On each side of a cutting machine's bed, a long member carries the rail and rack of a travelling gantry. It is welded to the side of the suction tub.

Datum: the tub's outer face, the underside of the top cover, and mid-length.
- End plates stand 2,984 mm apart and are welded to it.
- The rail's seat, a flat bar, is welded on 120 mm out from the tub. The rail's centre is 43 mm down.
- The rack's seat is welded on from below, 80 mm down and 53 to 83 mm out.
- The cover rests on top, held by six M5 screws 60 mm out, at 280, 840 and 1,400 mm either side of the middle.
- Load: 810 N downward, 177 mm out, anywhere along the travel; 1,250 N along the rack.
- 240 a year.

The rail hangs well out from the tub, so the member must resist twisting as well as bending. A closed section does that, and it offers flat faces for the tub, both seats and the cover.

The seats fix the outside at 120 x 80 mm. I take S235 rectangular tube with a 6 mm wall, sawn to 2,984 mm. The load's moment is 810 x 177 = 143 N m. Top and bottom walls, 74 mm apart, carry it into the tub as 1.9 kN each. Over the 250 mm between the gantry's blocks that is little more than 1 MPa. The load also bends these walls across the hollow tube: 405 N on each, at half their 114 mm span, makes 23 N m, or 15 MPa in a strip 250 mm long and 6 mm thick. S235 yields at 235 MPa, so stiffness and welding set the wall, not strength.

The wall also gives the M5 cover screws 7 turns of thread. The six holes are tapped straight through it, and no nuts are needed inside a closed tube.

The model, in CadQuery:

```python
"""Girder. x = 0 at mid-length; y = 0 at the outer face, which takes the rail's seat, and y = 120 at the tub; z is the height above the floor, with the cover's underside at 798."""

import cadquery as cq

BED_Z = 800
BED_END = 3000
TUB_Y = 1060
PLATE = 10
WALL = 8
TUB_OUT = TUB_Y + PLATE
TOP_Z = BED_Z - 2
GIRDER_Y, GIRDER_Z = 1190, 718


def box_tube(length, width, height, wall):
    """Cold-formed hollow section."""
    outer = cq.Workplane("XY").box(length, width, height).edges("|X").fillet(1.5 * wall)
    inner = cq.Workplane("XY").box(length, width - 2 * wall, height - 2 * wall).edges("|X").fillet(0.5 * wall)
    return outer.cut(inner)


def make_girder():
    width, height = GIRDER_Y - TUB_OUT, TOP_Z - GIRDER_Z
    tube = box_tube(BED_END - 2 * WALL, width, height, 6).translate((0, width / 2, GIRDER_Z + height / 2))
    # Tapped holes for the top cover's M5 screws, through the upper wall
    taps = (
        cq.Workplane("XY", origin=(0, GIRDER_Y - 1130, TOP_Z + 1))
        .rarray(560, 1, 6, 1)
        .circle(5 / 2)
        .extrude(-7.5)
    )
    return tube.cut(taps)


result = make_girder()
```
